Carrying 630 A, and 25 kA for 2 s, from a busbar into a gas-filled switch, this conductor is cast into a resin bushing and must stay tight to gas and firm against the torque of its terminal screw. Below the busbar face, which takes an M10 screw 25 mm deep, the resin reaches from 8.5 to 172 mm; its outside is about Ø60 down to 39 mm, behind a rounded edge, and then narrows to Ø50, and 12 mm of resin must cover the metal there. A contact meets the lower end 199 mm below the face with a tang 23.6 mm high, half of a Ø28 round whose flat lies on the axis, held by an M8 screw across it at 187 mm; 1,800 a year.

The bushing's outside sets the profile. In its narrow part, Ø50 with 12 mm of cover leaves Ø26 for the metal. The top, where the resin is thicker, can widen to Ø32 for a good busbar face round the M10 thread. Copper bar turned to this shape has 531 mm² in the shank, only 47 A/mm² at 25 kA.

The shank is knurled, so the terminal screw can't turn it, and the wider ends lock it lengthwise. Radii of 3 mm at the steps spare the resin sharp corners. Only the bare ends are silvered; the rest is blasted and primed so that the resin bonds gas-tight.

The lower end is Ø28 and milled to half over 24 mm, matching the tang. It keeps 308 mm² at the root, and its 14 mm of copper holds the M8 thread.

CAD program (OpenSCAD, mm):

```openscad
// Upper conductor.

$fn = 96;

TOP_H = 316;
UPPER_END_D = 32;
UPPER_END_L = 32;
UPPER_SHANK_D = 26;
SHANK_BLEND = 3;
UPPER_THREAD = [10, 25];  // ISO M10: size, depth
UPPER_SEAT_H = 117;
LAP_L = 24;
HEEL_D = 28;
PITCH = 1.5;  // M10
TAP_DRILL = 8.5;  // M10
DRILL_POINT = 118;  // degrees
TAP_RUNOUT = 3;  // pitches drilled beyond a blind thread
MOUTH = 0.3;  // chamfer of a hole
END_CHAMFER = 0.5;
eps = 0.01;

function unit(v) = v / norm(v);
function xy(p) = [p[0], p[1]];

// The arc of radius r that rounds corner p between its neighbours a and b.
function corner(a, p, b, r, steps = 16) =
    let (
        u = unit(a - p),
        v = unit(b - p),
        half = acos(u * v) / 2,
        centre = p + unit(u + v) * r / sin(half),
        start = p + u * r / tan(half) - centre,
        from = atan2(start[1], start[0]),
        turn = sign(u[1] * v[0] - u[0] * v[1]) * (180 - 2 * half)
    )
    [for (i = [0 : steps])
        centre + r * [cos(from + turn * i / steps), sin(from + turn * i / steps)]];

// A closed outline through [u, v] or [u, v, corner radius].
module outline(points) {
    n = len(points);
    polygon([
        for (i = [0 : n - 1])
            let (p = points[i])
            each len(p) == 3
                ? corner(xy(points[(i + n - 1) % n]), xy(p), xy(points[(i + 1) % n]), p[2])
                : [p]
    ]);
}

function drill_tip(d) = d / 2 / tan(DRILL_POINT / 2);

// A blind hole from z = 0 downward, with the drill's point below it.
module drilled(d, depth) {
    rotate_extrude()
        polygon([[0, 0], [0, -depth - drill_tip(d)], [d / 2, -depth], [d / 2, 0]]);
}

// A blind tapped hole from z = 0 downward, with its chamfer and core hole.
module tapped(size, depth) {
    rotate_extrude()
        polygon([
            [0, eps], [0, -depth], [size / 2, -depth], [size / 2, -MOUTH],
            [size / 2 + MOUTH, 0], [size / 2 + MOUTH, eps]
        ]);
    drilled(TAP_DRILL, depth + TAP_RUNOUT * PITCH);
}

// Its inner end is z = 0, and is halved for the contact's tang. The knurled shank, drawn plain here, keys it in the resin.
module upper_conductor() {
    length = TOP_H - UPPER_SEAT_H;
    end = UPPER_END_D / 2;
    shank = UPPER_SHANK_D / 2;
    neck = UPPER_END_L + 2 * (end - shank);

    difference() {
        rotate_extrude()
            outline([
                [0, 0],
                [HEEL_D / 2, 0, 1],
                [HEEL_D / 2, UPPER_END_L, SHANK_BLEND],
                [shank, neck, SHANK_BLEND],
                [shank, length - neck, SHANK_BLEND],
                [end, length - UPPER_END_L, SHANK_BLEND],
                [end, length - END_CHAMFER],
                [end - END_CHAMFER, length],
                [0, length]
            ]);

        // busbar face, ISO M10
        translate([0, 0, length])
            tapped(UPPER_THREAD[0], UPPER_THREAD[1]);

        translate([0, -HEEL_D, -eps])
            cube([HEEL_D, 2 * HEEL_D, LAP_L + eps]);

        // ISO M8
        translate([0, 0, LAP_L / 2])
            rotate([0, 90, 0])
                cylinder(h = 2 * HEEL_D, d = 8, center = true);
    }
}

upper_conductor();
```
